Two 17 × 26 × 5 mm ball bearings carry a motor's rotor. Their outer rings rest against a fixed aluminium step, 6.00 mm long with a 24 mm bore. This part sets the distance between their inner rings and turns with them.

- Draw each inner ring about 0.05 mm toward the other, for 10 to 40 N of preload; bearing play varies from pair to pair
- Carry 3 kN of clamping force
- Inner rings are 19.9 mm outside; the seals beyond must stay free
- A 16.99 mm journal is pushed through after the bearings are in
- A punch must be able to reach the rings when bearings are changed
- The motor warms in use
- 1,500 a year

Preload depends on the difference between this length and the 6.00 mm step, so the spacer is aluminium too and both grow alike. Nominal length is 5.90 mm. The last facing cut is varied in 0.01 mm steps, and assembly picks the length that suits each pair.

The body is 19.5 mm outside, within the inner rings, with a 17.1 mm bore for the journal. Allowing for notches and bore chamfers, 3 kN on about 45 mm² of end face gives 67 MPa, which 6061-T6 takes easily.

A 23.4 mm collar keeps the loose spacer within 0.3 mm of centre until the journal arrives, and then turns clear of the step. Two notches in each end, 4.5 mm wide and 1.8 mm deep, expose the rings to a punch.

CAD program (CadQuery, mm):

```python
"""Bearing spacer. Between the inner rings, and shorter than the base's step, which sets the preload. The collar centres it in the
base until the journal comes; the notches let a punch reach the rings when the bearings are changed."""

import cadquery as cq

EDGE = 0.3
BEARING_BORE = 17
BEARING_W = 5
LOWER_BEARING_Z, UPPER_BEARING_Z = 3.5, 14.5
PRELOAD_SHIFT = 0.05  # each inner ring is drawn so far toward the other, which takes up its play and preloads its balls
LOWER_RING_Z, UPPER_RING_Z = LOWER_BEARING_Z + PRELOAD_SHIFT, UPPER_BEARING_Z - PRELOAD_SHIFT
BOSS_D = 19.5  # bears on the inner ring only
SPACER_BORE, SPACER_D, SPACER_COLLAR_D, SPACER_COLLAR_W = BEARING_BORE + 0.1, BOSS_D, 23.4, 1.5
SPACER_Z = LOWER_RING_Z + BEARING_W
SPACER_L = UPPER_RING_Z - SPACER_Z
NOTCH_W, NOTCH_DEPTH = 4.5, 1.8

notch = cq.Workplane("XY").box(SPACER_COLLAR_D, NOTCH_W, NOTCH_DEPTH, centered=(True, True, False))

spacer = (
    cq.Workplane("XY")
    .circle(SPACER_D / 2)
    .extrude(SPACER_L)
    .union(cq.Workplane("XY", origin=(0, 0, SPACER_L / 2)).cylinder(SPACER_COLLAR_W, SPACER_COLLAR_D / 2))
    .faces(">Z")
    .workplane(origin=(0, 0, SPACER_L))
    .hole(SPACER_BORE)
    .faces("<Z or >Z")
    .edges(cq.selectors.RadiusNthSelector(0))
    .chamfer(EDGE)
    .cut(notch)
    .cut(notch.translate((0, 0, SPACER_L - NOTCH_DEPTH)))
)

result = spacer
```
